The shield joins motor and gear housing in a drum motor and holds the rotor's front bearing. Distances run from the stator's front face towards the gears.

- Stator: 72 mm outside. The air gap to the rotor is only 0.25 mm.
- End winding: 39.5 to 56.6 mm across, up to 27 mm long.
- Bearing: 10 × 26 × 8 mm, from 23 to 31 mm. It holds the rotor both ways against 28 N, and about 70 N at a cold start. Its inner ring must be reachable from the gear side while the shaft is pressed in.
- Gear housing: seats at 34 mm, with a 57 mm register 3.5 mm deep. Its countershaft ends at 38.5 mm.
- Four M4 tie rods on a 67 mm circle clamp the assembly.
- The shell turning outside has a 77 mm bore.
- Belt tension bends the assembly with 31 Nm.
- Oil must pass between motor and gears.
- Low mass; 4,000 a year.

With an air gap of 0.25 mm, the bearing must lie true to the stator. The 72.04 mm lip that centres the stator and the 26 mm bearing seat both open to the same side, so one turning set-up cuts them. An undercut behind the lip clears the stator's sharp edge.

I die-cast the shield in A380. It is a cup over the end winding, with a side wall and floor of about 3.5 to 4 mm, draft for the die and machining stock on the seats. At 75 mm across it clears the shell by 1 mm. Four bosses inside the wall carry the 4.5 mm tie-rod holes.

The bearing boss reaches back into the winding's open middle, which saves length. A shoulder and a circlip groove hold the bearing against thrust in both directions. Through the 20 mm hole behind it, a tube can support the inner ring during pressing.

Four tapered holes of about 5 mm let oil through the floor. A 56.96 mm spigot, 3 mm high, centres the gear housing.

The part in CadQuery (millimetres):

```python
"""Motor shield."""

from math import radians, tan
import cadquery as cq

REGISTER_D, REGISTER_H, REGISTER_PLAY = 57, 3, 0.04
WALL, STOCK, DRAFT, CAST_R = 4, 0.5, 1.5, 1.2
FRAME_D = 75
TIE_CIRCLE = 67
TIE_HOLE = 4.5
TIE_BOSS_D = 7.5
CUP_L, CUP_LIP, CUP_BOSS_D, SHIELD_HOLE = 34, 3, 32, 20
LIP_RELIEF = (72.4, 0.7)  # undercut for the stator's sharp edge
FRONT_SEAT_Z = 23
SHIELD_CLIP_GROOVE, SHIELD_CLIP_ROOM = (27.2, 1.3), 3  # DIN 472 26 x 1.2, which takes the thrust of the helical teeth
WINDOW_R = 23
STATOR_D = 72
ROTOR_BEARING = (10, 26, 8)  # ISO 15 6000


def section(points):
    """Half section of a round piece from (diameter, z) or (diameter, z, corner radius)."""
    outline = [(d / 2, z) for d, z, *_ in points]
    half = cq.Sketch().polygon(outline + outline[:1])
    for d, z, *radius in points:
        if radius:
            corner = cq.selectors.NearestToPointSelector((d / 2, z, 0))
            half = half.reset().vertices(corner).fillet(radius[0])
    return half.reset()


def turned(points):
    return cq.Workplane("XZ").placeSketch(section(points)).revolve(360, (0, 0, 0), (0, 1, 0))


def drafted(height, angle=DRAFT):
    """What a diameter loses over a drafted height."""
    return 2 * height * tan(radians(angle))


def cored(d, start, end):
    """A drafted core pin from start to end, for a bore that is machined to d."""
    mouth = d - STOCK
    return turned([(0, start), (mouth, start), (mouth - drafted(abs(end - start)), end), (0, end)])


def cast_cup(seat_z):
    """A cup over one end winding, with four screw bosses and a bearing boss; z = 0 is the stator's face."""
    floor, mouth = CUP_L - WALL, -CUP_LIP - STOCK
    cup = turned([(0, -STOCK), (STATOR_D - 2 * STOCK - 0.3, -STOCK), (STATOR_D - 2 * STOCK, mouth), (FRAME_D, mouth),
                  (FRAME_D - drafted(CUP_L - mouth, 1), CUP_L), (0, CUP_L)])

    bore, less = FRAME_D - 2 * WALL + 2 * STOCK, drafted(floor + STOCK, 2)
    tie_boss = turned([(0, -STOCK), (TIE_BOSS_D, -STOCK), (TIE_BOSS_D + less, floor), (0, floor)]).val()
    tie_bosses = (
        cq.Workplane("XY")
        .polarArray(TIE_CIRCLE / 2, 45, 360, 4)
        .eachpoint(lambda loc: tie_boss.moved(loc))
    )
    room = (
        turned([(0, -STOCK), (bore, -STOCK), (bore - less, floor), (0, floor)])
        .rotate((0, 0, 0), (0, 0, 1), 45)
        .cut(tie_bosses)
    )
    room = room.edges().filter(lambda e: e.BoundingBox().zlen > 1).fillet(3)
    room = room.faces(">Z").edges().fillet(CAST_R)

    bearing_boss = turned([(0, seat_z - STOCK), (CUP_BOSS_D, seat_z - STOCK, 1),
                           (CUP_BOSS_D + drafted(floor - seat_z, 3), floor, CAST_R),
                           (CUP_BOSS_D + 5, floor), (CUP_BOSS_D + 5, CUP_L), (0, CUP_L)])
    return cup.cut(room).union(bearing_boss)


def cup_bore(seat_z, depth, hole):
    """What the lathe takes from a cup's open side: lip, stator register, bearing seat and the hole behind it."""
    seat = ROTOR_BEARING[1]
    return ([(STATOR_D + REGISTER_PLAY + 0.8, -CUP_LIP), (STATOR_D + REGISTER_PLAY, 0.4 - CUP_LIP), (STATOR_D + REGISTER_PLAY, 0), (2 * WINDOW_R, 0)],
            [(seat + 1, seat_z - STOCK), (seat, seat_z), (seat, seat_z + depth), (hole, seat_z + depth)])


SHIELD_BOSS_Z = FRONT_SEAT_Z - SHIELD_CLIP_ROOM
SHIELD_BORE = cup_bore(SHIELD_BOSS_Z, SHIELD_CLIP_ROOM + ROTOR_BEARING[2], SHIELD_HOLE)
SHIELD_REGISTER = [(REGISTER_D - REGISTER_PLAY - 1, CUP_L + REGISTER_H), (REGISTER_D - REGISTER_PLAY, CUP_L + REGISTER_H - 0.5),
                   (REGISTER_D - REGISTER_PLAY, CUP_L), (FRAME_D, CUP_L)]


def machined_cup(casting, bore, end):
    turning = turned([(0, -CUP_L), (2 * FRAME_D, -CUP_L), (2 * FRAME_D, -CUP_LIP), *bore[0], *bore[1], *end, (0, end[-1][1])])
    relief = cq.Workplane("XY").circle(LIP_RELIEF[0] / 2).extrude(-LIP_RELIEF[1])
    tie_holes = (
        cq.Workplane("XY")
        .polarArray(TIE_CIRCLE / 2, 45, 360, 4)
        .circle(TIE_HOLE / 2)
        .extrude(CUP_L + 1)
    )
    return casting.cut(turning).cut(relief).cut(tie_holes)


def cast_motor_shield():
    ring, top = REGISTER_D - 2 * WALL + 2 * STOCK, CUP_L + REGISTER_H + STOCK
    shoulder = FRONT_SEAT_Z + ROTOR_BEARING[2] - STOCK
    register = turned([(ring - 1, CUP_L), (FRAME_D - drafted(CUP_L + CUP_LIP + STOCK, 1), CUP_L), (FRAME_D - 1.2, CUP_L + STOCK),
                       (REGISTER_D + 1.2, CUP_L + STOCK), (REGISTER_D + 0.8, top), (ring, top)])
    oil_hole = cq.Solid.makeCone(2.4, 2.8, WALL, cq.Vector(0, 0, CUP_L - WALL))
    oil_holes = (
        cq.Workplane("XY")
        .polarArray(WINDOW_R - 2.2, 0, 360, 4)
        .eachpoint(lambda loc: oil_hole.moved(loc))
    )
    return (
        cast_cup(SHIELD_BOSS_Z)
        .union(register)
        .cut(oil_holes)
        .cut(cored(ROTOR_BEARING[1], SHIELD_BOSS_Z - STOCK, shoulder))
        .cut(cored(SHIELD_HOLE, shoulder, CUP_L))
    )


top = CUP_L + REGISTER_H
clip_groove = (
    cq.Workplane("XY", origin=(0, 0, FRONT_SEAT_Z))
    .circle(SHIELD_CLIP_GROOVE[0] / 2)
    .extrude(-SHIELD_CLIP_GROOVE[1])
)
shield = (
    machined_cup(cast_motor_shield(), SHIELD_BORE, [(SHIELD_HOLE, CUP_L)])
    .cut(turned([(0, top + 1), (0, top), *SHIELD_REGISTER, (FRAME_D, top + 1)]))
    .cut(clip_groove)
)

result = shield
```
